The hood of a floor-standing taping machine has an open front, 1,000 mm wide and 775 mm high, cut in 1.5 mm sheet, and operators reach through it many times a shift in a dry indoor hall. This part backs the cut edge along the top or the bottom and completes a rim with two side pieces, which are 749 mm long, centred in the height, have their outer faces 502 mm from the middle, and reach 13 mm into the opening with a lip whose front lies 14.5 mm behind the hood's front face. A 40 mm square steel tube runs behind the sheet along each edge, 2 mm outside the opening; the room ends 18 mm behind the front face, where an operator panel hangs, and 120 pieces are needed a year.

The rim needs a straight L along two edges, and 120 pieces a year are about 120 m of stock, so I saw standard 15 x 15 x 2 mm angle. S235 welds to the tube behind it; the welds are ground and the piece is powder coated with the hood.

One leg lies on the tube. Its 2 mm thickness fills the step up to the opening, so it ends flush with the cut sheet and backs its 1.5 mm edge. Starting behind the sheet, it ends 1.5 + 15 = 16.5 mm back, 1.5 mm short of the operator panel. The other leg reaches 15 - 2 = 13 mm into the opening, level with the side lips. Hands and forearms therefore meet its 2 mm edge first, and the plain stock would offer them two square corners. After sawing, I round both corners to a 1 mm radius between the side pieces, over 1,004 - 2 x 15 = 974 mm, which makes the edge fully round there under the powder coat. The last 15 mm at each end stay square, because the side pieces butt against them.

The length is 1,004 mm, out to the side pieces' outer faces. The ends are square because the side pieces butt against the lips, so no mitres are needed. The same piece, turned over, serves top and bottom.

CAD program (CadQuery, mm):

```python
"""Long rebate angle.

The origin is at mid-length on the heel, on the tube and 16.5 mm behind the hood's front face.
y points into the opening and z toward the front.
"""

import cadquery as cq

OPENING_X1 = 500
REBATE, REBATE_T = 15, 2
EDGE_R = REBATE_T / 2  # hands meet the lip's edge first, so it is fully round between the side pieces


def rebate_angle(length):
    return (
        cq.Workplane("YZ")
        .polyline([(0, 0), (REBATE, 0), (REBATE, REBATE_T), (REBATE_T, REBATE_T), (REBATE_T, REBATE), (0, REBATE)])
        .close()
        .extrude(length / 2, both=True)
    )


def rounded_angle(length):
    return (
        cq.Workplane("YZ")
        .lineTo(REBATE - EDGE_R, 0)
        .threePointArc((REBATE, EDGE_R), (REBATE - EDGE_R, REBATE_T))
        .lineTo(REBATE_T, REBATE_T)
        .lineTo(REBATE_T, REBATE)
        .lineTo(0, REBATE)
        .close()
        .extrude(length / 2, both=True)
    )


length = 2 * (OPENING_X1 + REBATE_T)
end, end_x = rebate_angle(REBATE), (length - REBATE) / 2  # square, where a side piece butts against the lip

result = rounded_angle(length - 2 * REBATE).union(end.translate((end_x, 0, 0))).union(end.translate((-end_x, 0, 0)))
```
